Two runners carry a 30 kg spraying drone on the ground. Each passes level through two leg fittings, centred 65 mm either side of its middle and 40 mm long, with bores for a 20 mm round bar or tube and an M4 cross bolt, 20° off level, at each centre. Rubber feet push over the runner's ends, 59 mm deep, and are all that touches the ground. The feet should stand at least 450 mm apart, centre to centre, so that the drone doesn't tip on sloping stubble. A hard landing pushes each foot up with 147 N. The runner meets wet soil and pesticide, and 1,000 are needed a year.

With the diameter fixed by the fittings, what remains is length, wall and material. A plain tube sawn to 540 mm needs no forming. It puts the feet about 490 mm apart.

Each end is a cantilever from the leg's bolt. If a foot bears at its very end, 272 mm from the middle, the lever is 207 mm and the moment 147 × 0.207 = 30 N m. A 20 × 1.5 mm tube has a section modulus of 375 mm³, so it sees 81 MPa, about a third of what 6061-T6 bears before it yields. That leaves something for uneven landings.

The 4.2 mm bolt holes run 20° off level, still near the tube's neutral axis, where they cost little strength. Both are drilled in one jig, so the legs stand parallel. The tube is anodised all over after drilling, which protects the holes as well.

CAD program (FreeCAD, mm):

```python
"""Skid. It is drawn upright along z, with its middle at the origin; the bolts run along x, which lies 20° off level on the drone."""

import FreeCAD as App
import Part
from FreeCAD import Vector

LEG_D = 20
LEG_WALL = 1.5
LEG_Y = 65
SKID_L = 540


def cross_hole(at, along, d, across):
    """Through a tube or a fitting, whose middle is at."""
    return Part.makeCylinder(d / 2, across + 2, at - along * (across / 2 + 1), along)


def skid_holes():
    return [cross_hole(Vector(0, 0, z), Vector(1, 0, 0), 4.2, LEG_D) for z in (LEG_Y, -LEG_Y)]


d = LEG_D
wall = LEG_WALL
z0 = -SKID_L / 2
z1 = SKID_L / 2
holes = skid_holes()

outer = Part.makeCylinder(d / 2, z1 - z0, Vector(0, 0, z0))
bore = Part.makeCylinder(d / 2 - wall, z1 - z0, Vector(0, 0, z0))
result = outer.cut(bore)
for hole in holes:
    result = result.cut(hole)

Part.show(result)
```
